The left wing of a 1.8 m model aircraft needs a rear member that closes it and carries the aileron. Taking the hinge line at the middle of the 638 mm aileron as datum, three pin hinges sit at −153, +153 and +272 mm toward the tip; each has a 4 mm shank reaching 21.7 mm forward, and a block on the member's front holds its end. The hinges need 1.7 mm free ahead of their line, the foam core begins 7.8 mm ahead of it, and the tip rib's inner face is at +316 mm. Skins are glued below at 9.3 mm under the line and above at 10.1 mm over it at the member's rear face, the upper one rising forward at 13°. The aileron brings up to 20 N of air load and 38 N from its pushrod, outdoors; two are needed a year.

The member has to join two skins, a core and three hinges along one straight line, so a sawn spruce strip with its grain lengthwise suits it. It is 6 mm thick, which fills the space between the hinge clearance and the core and leaves 0.1 mm for glue.

The top is bevelled at 13° so that the upper skin lies flat on it. The height is therefore 19.4 mm at the rear and 20.8 mm at the front. The strip is 634.9 mm long, from the aileron's inner end to a glue gap at the tip rib.

Three 4 mm holes go straight through on the hinge line. They leave more than 7 mm of wood above and below, and the blocks in front take the rest of each shank. Skins support the strip along its whole length, so it needs no extra depth between hinges. Paint protects the exposed rear face.

CAD program (build123d, mm):

```python
"""Left hinge spar."""

import math
from collections import namedtuple
from build123d import *

GLUE = 0.1  # bond line
PLY = 3
SPAN = 1820
NOSE_R = 12  # the tightest that plywood is rolled to
UNDER = [(175, 10), (30, 15), (NOSE_R, 65)]  # radius and turn, from the flat underside to the nose
OVER = [(NOSE_R, 53), (60, 17), (260, 20), (960, 13)]  # from the nose to the straight rear slope
SKIN = 0.6
CORE_IN = SKIN + GLUE
JOINT_Y = 305
AILERON_X, AILERON_Z, AILERON_ROOT = 345, 10, 272
AILERON_HINGES = (438, 744, 863)
HINGE_GAP = 1.7
HINGE_SPAR = 6
HINGE_D = 4
HINGE_SHANK = 20


def sin(angle):
    return math.sin(math.radians(angle))


def cos(angle):
    return math.cos(math.radians(angle))


def tan(angle):
    return math.tan(math.radians(angle))


def trace(start, heading, steps, inset=0):
    """A run of tangent lines and arcs, each step a length or (radius, degrees to the left), moved to the left by inset."""
    (x, z), run = start, []
    for step in steps:
        if isinstance(step, tuple):
            r, turn = math.copysign(*step), step[1]
            cx, cz = x - r * sin(heading), z + r * cos(heading)
            marks = [(cx + r * sin(a), cz - r * cos(a), a) for a in (heading, heading + turn / 2, heading + turn)]
        else:
            marks = [(x, z, heading), (x + step * cos(heading), z + step * sin(heading), heading)]
        run.append([(u - inset * sin(a), v + inset * cos(a)) for u, v, a in marks])
        x, z, heading = marks[-1]
    return run


def section(run, plane=Plane.XZ):
    """The face inside a run; gaps between its parts are closed by lines."""
    with BuildSketch(plane) as sketch:
        with BuildLine():
            for points, following in zip(run, run[1:] + run[:1]):
                if len(points) > 3:
                    Spline(*points)
                elif len(points) == 3:
                    ThreePointArc(*points)
                elif len(points) == 2:
                    Line(*points)
                if math.dist(points[-1], following[0]) > 1e-6:
                    Line(points[-1], following[0])
        make_face()
    return sketch.sketch


def polygon(points, plane=Plane.XZ):
    return section([[point] for point in points], plane)


def at_y(y):
    return Plane.XZ.offset(-y)


UNDER_RUN, NOSE_Z = trace((0, 0), 0, UNDER)[-1][-1]
OVER_X, OVER_Z = trace((0, NOSE_Z), 90, OVER)[-1][-1]
SLOPE = sum(turn for _, turn in OVER) - 90
TIP_Y = SPAN / 2
OUTER_Y = (JOINT_Y + PLY / 2 + GLUE, TIP_Y - PLY - GLUE)
AILERON_Y, AILERON_SPAN = (AILERON_ROOT + TIP_Y) / 2, TIP_Y - AILERON_ROOT


def wing_top(x, inset=0):
    """Height of the straight rear slope."""
    return OVER_Z + (x - OVER_X) * tan(SLOPE) - inset / cos(SLOPE)


Spar = namedtuple("Spar", "outline ends holes")
SPAR_BACK, HINGE_REACH = HINGE_GAP + HINGE_SPAR, HINGE_GAP + HINGE_SHANK


def aileron_top(x, inset=CORE_IN):
    return wing_top(x - AILERON_X, inset) - AILERON_Z


AILERON_FLOOR = CORE_IN - AILERON_Z
AILERON_HOLES = [y - AILERON_Y for y in AILERON_HINGES]
WING_HINGE_SPAR = Spar([(HINGE_GAP, AILERON_FLOOR), (SPAR_BACK, AILERON_FLOOR), (SPAR_BACK, aileron_top(SPAR_BACK)), (HINGE_GAP, aileron_top(HINGE_GAP))],
                       (-AILERON_SPAN / 2, OUTER_Y[1] - AILERON_Y), AILERON_HOLES)
spar = WING_HINGE_SPAR

with BuildPart() as stick:
    extrude(polygon(spar.outline, at_y(spar.ends[0])), spar.ends[1] - spar.ends[0], dir=(0, 1, 0))
    for y in spar.holes:
        with Locations((0, y, 0)):
            Cylinder(HINGE_D / 2, 3 * HINGE_REACH, rotation=(0, 90, 0), mode=Mode.SUBTRACT)

result = stick.part
```
